Each jaw of a gripper slides on a small rail carriage and is pulled by a toothed rack. This part ties finger, carriage and rack together. Origin: x = 0 at the finger's gripping face, y = 0 on the rail's middle, z = 0 on the carriage's top, toward the fingertip positive.

1. Carriage: 20 mm wide, centred at x 18, with four M3 threads at x 13 and 23, y ±7.5.
2. Rack: its top is at z −12, from y 7.3 to 19 and up to x 31. It has M3 screws at x 10.5 and 20.5, and holes for 3 mm dowels at x 4 and 27, all at y 14.6. The dowels are tight in this part.
3. The other jaw's rack slides past at y −7.3 to −19, with its top at z −12 too.
4. Finger: its foot is 31 × 38 mm, at z 6, with 5.4 mm holes 2.5 mm deep at (18, ±14.5). Its screws reach the carriage.
5. Grip: 75 N at z 70.
6. 600 a year, indoors.

The rack pulls below the carriage and the finger pushes far above it, so the bracket has to be one stiff piece. It is milled from 6061, 31 × 38 mm like the finger's foot and 18 mm high.

A channel 20.1 mm wide fits over the carriage and keeps the jaw square to the rail. Above it a 6 mm roof has four 3.4 mm holes, so the finger's screws clamp finger, roof and carriage in one stack.

On one side a leg about 9 mm wide reaches down to the rack. The rack's two threads and two reamed dowel holes run along the leg's middle, with about 3 mm of metal on each side of a dowel. The other leg is cut 3.5 mm shorter, and the second rack passes under it.

Two pilots, 5 mm across and 2 mm high, guide the finger with some play, so it can be set before its screws are tightened. The channel and all holes are cut from one side, and the pilots last.

The model, in CadQuery:

```python
"""Jaw bracket. The carriage's top, the brief's z = 0, is at z = 134 here; x and y are the brief's."""

import cadquery as cq

PITCH = {2: 0.4, 3: 0.5, 4: 0.7}
CLEAR = {2: 2.4, 3: 3.4, 4: 4.5}
SMALL_LEAD_IN = 0.3


def corners(x, y):
    return [(x, y), (-x, y), (-x, -y), (x, -y)]


RAIL_Z = 124
CARRIAGE_W = 20
CARRIAGE_TOP = RAIL_Z + 10
CARRIAGE_HOLES = corners(5, 7.5)
RACK_Z = 114
RACK_W = 8
JAW_W = 31
JAW_H = 38
FINGER_Z = 140
CARRIAGE_X = 18
RACK_Y = 14.6
JAW_PILOTS, JAW_PILOT_D, JAW_PILOT_H = [(CARRIAGE_X, -14.5), (CARRIAGE_X, 14.5)], 5, 2  # guide the finger, whose screws are tightened with the tips closed
RACK_SCREWS, RACK_PINS = [(10.5, RACK_Y), (20.5, RACK_Y)], [(4, RACK_Y), (27, RACK_Y)]

JAW_SCREWS = [(CARRIAGE_X + x, y) for x, y in CARRIAGE_HOLES]

rear = RACK_Z + RACK_W
side = JAW_H / 2
slot = (CARRIAGE_W + 0.1) / 2
short = RAIL_Z + 1.5  # lets the other rack pass

bracket = (
    cq.Workplane("YZ")
    .polyline([
        (-side, short), (-slot, short), (-slot, CARRIAGE_TOP), (slot, CARRIAGE_TOP),
        (slot, rear), (side, rear), (side, FINGER_Z), (-side, FINGER_Z),
    ])
    .close()
    .extrude(JAW_W)
)

finger_face = cq.Workplane("XY", origin=(0, 0, FINGER_Z))
bracket = (
    bracket.copyWorkplane(finger_face)
    .pushPoints(JAW_PILOTS).circle(JAW_PILOT_D / 2).extrude(JAW_PILOT_H)
    .pushPoints(JAW_SCREWS).hole(CLEAR[3], FINGER_Z - CARRIAGE_TOP)
)

# Blind dowel holes with a lead-in, with their drilled holes running on
rack_face = cq.Workplane("XY", origin=(0, 0, rear))
bracket = (
    bracket.copyWorkplane(rack_face)
    .pushPoints(RACK_PINS).circle(3 / 2).cutBlind(4)
    .faces("<Z").edges("%CIRCLE").chamfer(SMALL_LEAD_IN)
)
bracket = (
    bracket.copyWorkplane(rack_face)
    .pushPoints(RACK_PINS).circle((3 - 0.2) / 2).cutBlind(4 + 0.6)
)

# Blind threads, with their core holes running on
bracket = (
    bracket.copyWorkplane(rack_face)
    .pushPoints(RACK_SCREWS).circle(3 / 2).cutBlind(7)
    .pushPoints(RACK_SCREWS).circle((3 - PITCH[3]) / 2).cutBlind(7 + 3 * PITCH[3])
)

result = bracket
```
